- Middle housing of a 130 mm square servo motor. It holds the stator, joins two end brackets and sheds the winding's heat without a fan.
- Datum: motor axis and front joint face. The rear joint face is 81.5 mm behind. Angles run anticlockwise, seen from the front.
- Stator: 122.18 mm outside (+0.025), 60 mm long, starting 8 mm behind the front face. It puts in 21.5 N m, at up to 100 °C.
- Bracket spigots, 5 mm long: seats 121 mm in front, 122 mm behind.
- M5 screws on a 136 mm circle: 60, 150, 240, 330° at both ends, also 120 and 300° behind. 6 mm dowels at 30° in front, 210° behind.
- M8 socket heads (13 mm) pass outside, on a 145 mm circle at 45°.
- On the 0° side: terminal box, M3 screws 44 across by 28 along, centred 62.5 mm back, over a gasket 0.8 mm thick when squeezed. Lead grommet for an 11 x 7.5 mm slot, 72.25 mm back; M4 earth screw 11 mm beside it.
- Splashed with coolant; 20,000 a year.

The section is the same all along, so I extrude it in 6063-T6, saw it, and machine only bores, ends, holes and the terminal pad.

The 122 mm bore is shrunk onto the stator: 0.18 mm of interference at 20 °C, about 0.07 mm at 100 °C, as aluminium outgrows steel by 0.0014 mm a kelvin. The stator enters from behind and stops at the step to the 121 mm front seat.

Shrinking also swells the frame's ends, by 0.09 mm on the diameter in front and 0.08 mm behind. Cut to their final sizes, the spigot seats and dowel circles would end up too large by that much. So before shrinking, I cut the seats to 120.91 and 121.92 mm, the rear one only over the bore's last 5.5 mm, and the dowel circles to 135.91 and 135.92 mm. The model has these cutting sizes. Shrinking brings them to 121, 122 and 136 mm, which are gauged afterwards. The frame is heated to 180 °C for it, which widens the rear seat by 0.45 mm, so the stator still passes.

Four hollow corners clear the mounting bolts' heads. One face has eight grooves, 1 to 6 mm deep. They deepen toward the corners, where the round bore leaves more metal, and at least 3.1 mm of wall remains under them. Their flanks add 51 mm of cooling outline.

On the terminal side, a pad is milled down to leave four lands 0.8 mm high. The box's screws pull it onto these bare lands, which sets the gasket's squeeze and earths the box. Their M3 threads, 6.3 mm deep, stay blind, so they open no leak into the bore.

CAD program (CadQuery, mm):

```python
"""Frame, from its front joint face toward -z, as cut before it is shrunk onto the stator.

STACK_AT, BOX_AT and LEAD_SLOT_AT count from the motor's flange face, 17 mm in front of that.
"""

import math
import cadquery as cq

FLANGE_T = 12
COLLAR_L = 5
FRAME_L = 81.5
GASKET_T = 1  # under the terminal box, before it is squeezed
SQUEEZED = 0.8  # share of its thickness that a gasket keeps
GASKET_GAP = SQUEEZED * GASKET_T
FRAME_AT = -FLANGE_T - COLLAR_L
SQUARE = 130
HALF = SQUARE / 2
HOLLOW_AT, HOLLOW_R = 42, 12.5  # the four hollow corners
CROWN, CROWN_FROM, CROWN_R = 1.5, 21, 200  # the faces at 90 and 270 degrees fall away toward their edges
EDGE_R = 1.2
TIE_PCD = 136
TIE_ANGLES = (60, 150, 240, 330)  # flange screws in front, long screws behind
POCKET_ANGLES = (120, 300)  # two more screws behind
DOWEL_ANGLE, MIDDLE_DOWEL_ANGLE = 30, 210  # the middle one lies between frame and rear bracket
DOWEL_D, DOWEL_L = 6, 12  # ISO 2338
REAM_OFF = 0.02  # a dowel's holes are reamed so much under and over
PITCH = {3: 0.5, 4: 0.7, 5: 0.8, 8: 1.25}
COUNTERSINK = 0.3
DRILL_POINT = 140
LEAD_IN = 0.6
FRONT_SEAT_D = 121
SEAT_D = 122
FRONT_SWELL, REAR_SWELL = 0.09, 0.08  # on the diameter, as the frame is shrunk onto the stator
REAR_SEAT_L, REAR_SEAT_RAMP = 5.5, 2  # the rear spigot's seat, and its run into the stator's
FIN_GROOVES = ((10, 1), (16, 2.5), (22, 4), (28, 6))  # from the middle of the face, deep
FIN_GROOVE_W = 3.5
TOP_GROOVE_AT, TOP_GROOVE_W, TOP_GROOVE_DEPTH = 26, 7, 3.7
GROOVE_R = 0.5
TIE_THREAD = 12
LEAD_SLOT_AT, LEAD_SLOT = -89.25, (11, 7.5)
EARTH_OFF = -11
LAND_H, LAND_FROM, LAND_THREAD = GASKET_GAP, 2.6, 6.3  # high, inward from their screws, thread in them
STACK_AT = -25
BOX_AT = -79.5
BOX_HOLES = (44, 28)


def polar(r, angle):
    return r * math.cos(math.radians(angle)), r * math.sin(math.radians(angle))


def pattern(pcd, angles):
    return [polar(pcd / 2, a) for a in angles]


def corners(width, height):
    return [(a * width / 2, b * height / 2) for a, b in ((1, 1), (-1, 1), (-1, -1), (1, -1))]


def outline(points):
    """A face through corners (x, y, radius)."""
    face = cq.Face.makeFromWires(cq.Wire.makePolygon([cq.Vector(x, y, 0) for x, y, _ in points], close=True))
    for radius in (EDGE_R, HOLLOW_R, CROWN_R):
        places = [(x, y) for x, y, r in points if r == radius]
        chosen = [v for v in face.Vertices() if any(math.dist((v.X, v.Y), p) < 1e-4 for p in places)]
        face = face.fillet2D(radius, chosen)
    return face


def turned(*points):
    """A half section (r, z), revolved about z."""
    return cq.Workplane("XZ").polyline(list(points)).close().revolve(360, (0, 0, 0), (0, 1, 0))


def drill_depth(d, thread):
    return thread + 1.5 * PITCH[d] + 0.1


def stepped_hole(d, depth, drill, drilled):
    """A countersunk hole from z = 0 down: d across to depth, then the drill with its point."""
    point = drill / 2 / math.tan(math.radians(DRILL_POINT / 2))
    return turned((0, 0), (d / 2 + COUNTERSINK, 0), (d / 2, -COUNTERSINK), (d / 2, -depth), (drill / 2, -depth), (drill / 2, -drilled), (0, -drilled - point))


def tapped(d, thread):
    return stepped_hole(d, thread, d - PITCH[d], drill_depth(d, thread))


def dowel_hole(d, length, tight):
    depth = length / 2 + (0 if tight else 0.5)
    return stepped_hole(d + (-REAM_OFF if tight else REAM_OFF), depth, d - 0.2, depth + 0.6)


def from_front(z, points):
    return [cq.Location((x, y, z)) for x, y in points]


def from_rear(z, points):
    return [cq.Location((x, y, z), (180, 0, 0)) for x, y in points]


def placed(hole, locations):
    return cq.Workplane("XY").newObject([hole.val().moved(loc) for loc in locations])


def side(x, y, z):
    """A plane that faces the terminal box's side; its x lies across the motor and its y along it."""
    return cq.Plane(origin=(x, y, z), xDir=(0, 1, 0), normal=(1, 0, 0))


def mouth(d, z, way=-1, size=LEAD_IN):
    """The lead-in of a bore that starts at z and runs along way."""
    return [(d / 2 + size, z), (d / 2, z + way * size)]


def body_corners():
    quarter = [(HALF, HOLLOW_AT, EDGE_R), (HOLLOW_AT, HOLLOW_AT, HOLLOW_R), (HOLLOW_AT, HALF - CROWN, EDGE_R), (CROWN_FROM, HALF, CROWN_R)]
    half = quarter + [(-x, y, r) for x, y, r in reversed(quarter)]
    return half + [(-x, -y, r) for x, y, r in half]


def grooves(width, height, points):
    return cq.Workplane("XY").pushPoints(points).rect(width, height).extrude(-FRAME_L).edges("|Z").fillet(GROOVE_R)


FRAME_LEDGE = STACK_AT - FRAME_AT
BOX_SEAT = tuple(pitch - 2 * LAND_FROM for pitch in BOX_HOLES)  # between the lands, across and along
FRONT_SEAT_CUT, REAR_SEAT_CUT = FRONT_SEAT_D - FRONT_SWELL, SEAT_D - REAR_SWELL  # before shrinking
FRONT_DOWEL_PCD_CUT, REAR_DOWEL_PCD_CUT = TIE_PCD - FRONT_SWELL, TIE_PCD - REAR_SWELL
FRAME_BORE = [*mouth(REAR_SEAT_CUT, -FRAME_L, 1), (REAR_SEAT_CUT / 2, REAR_SEAT_L - FRAME_L), (SEAT_D / 2, REAR_SEAT_L + REAR_SEAT_RAMP - FRAME_L),
              (SEAT_D / 2, FRAME_LEDGE), (FRONT_SEAT_CUT / 2, FRAME_LEDGE), *mouth(FRONT_SEAT_CUT, 0)[::-1]]


def frame_profile():
    """The extrusion, with its fins and terminal pad."""
    body = cq.Workplane(obj=cq.Solid.extrudeLinear(outline(body_corners()), cq.Vector(0, 0, -FRAME_L)))
    # the terminal pad
    body = body.union(cq.Workplane("XY").moveTo(HALF, 0).rect(2 * LAND_H, 2 * FIN_GROOVES[-1][0]).extrude(-FRAME_L))
    for at, depth in FIN_GROOVES:
        body = body.cut(grooves(2 * depth, FIN_GROOVE_W, [(-HALF, at), (-HALF, -at)]))
    at, depth = FIN_GROOVES[-1]
    body = body.cut(grooves(2 * depth, FIN_GROOVE_W, [(HALF, at), (HALF, -at)]))  # beside the terminal box
    return body.cut(grooves(TOP_GROOVE_W, 2 * TOP_GROOVE_DEPTH, corners(2 * TOP_GROOVE_AT, SQUARE)))


def make_frame():
    frame = frame_profile().cut(turned((0, -FRAME_L), *FRAME_BORE, (0, 0)))
    ties = from_front(0, pattern(TIE_PCD, TIE_ANGLES)) + from_rear(-FRAME_L, pattern(TIE_PCD, TIE_ANGLES + POCKET_ANGLES))
    frame = frame.cut(placed(tapped(5, TIE_THREAD), ties))
    frame = frame.cut(placed(dowel_hole(DOWEL_D, DOWEL_L, False), from_front(0, pattern(FRONT_DOWEL_PCD_CUT, (DOWEL_ANGLE,)))))
    frame = frame.cut(placed(dowel_hole(DOWEL_D, DOWEL_L, True), from_rear(-FRAME_L, pattern(REAR_DOWEL_PCD_CUT, (MIDDLE_DOWEL_ANGLE,)))))
    lead_side = side(HALF, 0, LEAD_SLOT_AT - FRAME_AT)
    frame = frame.cut(cq.Workplane(lead_side).slot2D(*LEAD_SLOT).extrude(-10))  # the phase leads leave here
    frame = frame.cut(cq.Workplane(lead_side).moveTo(EARTH_OFF, 0).circle(4 / 2).extrude(-10))  # M4, earth
    # seat of the box's gasket and the earth lug
    for width, height in ((BOX_SEAT[0], 2 * FRAME_L), (SQUARE, BOX_SEAT[1])):
        frame = frame.cut(cq.Workplane(side(HALF, 0, BOX_AT - FRAME_AT)).rect(width, height).extrude(LAND_H))
    lands = cq.Location(side(HALF + LAND_H, 0, BOX_AT - FRAME_AT))
    return frame.cut(placed(tapped(3, LAND_THREAD), [lands * loc for loc in from_front(0, corners(*BOX_HOLES))]))


result = make_frame()
```
